A robot's elbow stop runs in an arc groove in a cast arm. At each end it meets a rubbery buffer, and this part stands behind the buffer to take what the buffer can't.

- Groove: 83 mm mean radius, 22 mm wide, 18 mm deep, with round ends. An M4 thread sits at the centre of each end's rounding.
- Buffer: a sleeve of 22.4 mm diameter, its centre 39 degrees before that thread.
- Energy: 310 J, of which the buffer takes 40.
- The part must stay whole at 15.5 kN, from motor torque and weight, and pass no more than about 35 kN to the casting.
- Nothing may stand above the groove's mouth, since the forearm passes over it.
- The groove's two ends are mirror images.
- 600 a year; replaced after a crash.

A piece of soft metal that is squashed lengthways takes energy at a force that starts at its yield and climbs as it thickens. The remaining 270 J over 11 mm of crush means about 25 kN on average. If the force climbs evenly from about 16 kN, it ends near 34 kN, only just under the upper limit, so the peak must be tested.

The link fills the groove with 0.3 mm on each side and pushes against its round end. Its middle is cut to a waist 12 mm wide and 12.7 mm thick, or 152 mm2. At 15.5 kN that carries 102 MPa, about where 1050-H14 starts to yield, so this margin must be tested. The waist leaves 5 mm free on each side to bulge into, while the wide ends keep it guided.

Thickness and screw head come to 16.7 mm, below the groove's mouth. The waist is about 22 mm long, so 11 mm of crush doubles its section. If it swells alike in width and thickness, it ends about 18 mm thick, level with the mouth, so the crushed height must be tested too. The M4 screw is only meant to keep the link in place. The link must slide 0.3 mm to reach the groove's end. The usual 4.5 mm hole gives only 0.25 mm of play, so the screw would take the first push. The link's hole is therefore 5 mm, which gives 0.5 mm. A flat link can be turned over, so one laser-cut part serves both ends.

The part in CadQuery (millimetres):

```python
"""Crush link."""

import math
import cadquery as cq


def polar(radius, angle):
    return radius * math.cos(math.radians(angle)), radius * math.sin(math.radians(angle))


ELBOW_STOP_R = 83
ELBOW_GROOVE = (22, 18)
ELBOW_BUFFER_D = 22.4
LINK_WIDTH, LINK_WAIST, LINK_THICK, LINK_WAIST_ANGLES, LINK_ANGLE = 21.4, 12, 12.7, (16, 31), 39  # the crush link; angles from the buffer
LINK_HOLE = 5  # wider than usual for M4, so that the link meets the groove's end before the screw


def arc_slot(radius, width, start, end):
    inner, outer = radius - width / 2, radius + width / 2
    middle = (start + end) / 2
    return (
        cq.Workplane("XY")
        .moveTo(*polar(inner, start))
        .threePointArc(polar(inner, middle), polar(inner, end))
        .tangentArcPoint(polar(outer, end), relative=False)
        .threePointArc(polar(outer, middle), polar(outer, start))
        .tangentArcPoint(polar(inner, start), relative=False)
        .close()
        .extrude(LINK_THICK)
    )


def crush_link():
    """The origin is on the elbow's axis, and the buffer on x."""
    buffer_room = (
        cq.Workplane("XY")
        .center(ELBOW_STOP_R, 0)
        .rect(2 * LINK_WIDTH, ELBOW_BUFFER_D)
        .extrude(LINK_THICK)
    )
    link = arc_slot(ELBOW_STOP_R, LINK_WIDTH, 0, LINK_ANGLE).cut(buffer_room)
    for side in (1, -1):
        link = link.cut(arc_slot(ELBOW_STOP_R + side * ELBOW_GROOVE[0] / 2, ELBOW_GROOVE[0] - LINK_WAIST, *LINK_WAIST_ANGLES))
    return (
        link.faces(">Z")
        .workplane(origin=(0, 0, 0))
        .pushPoints([polar(ELBOW_STOP_R, LINK_ANGLE)])
        .hole(LINK_HOLE)
    )


result = crush_link()
```
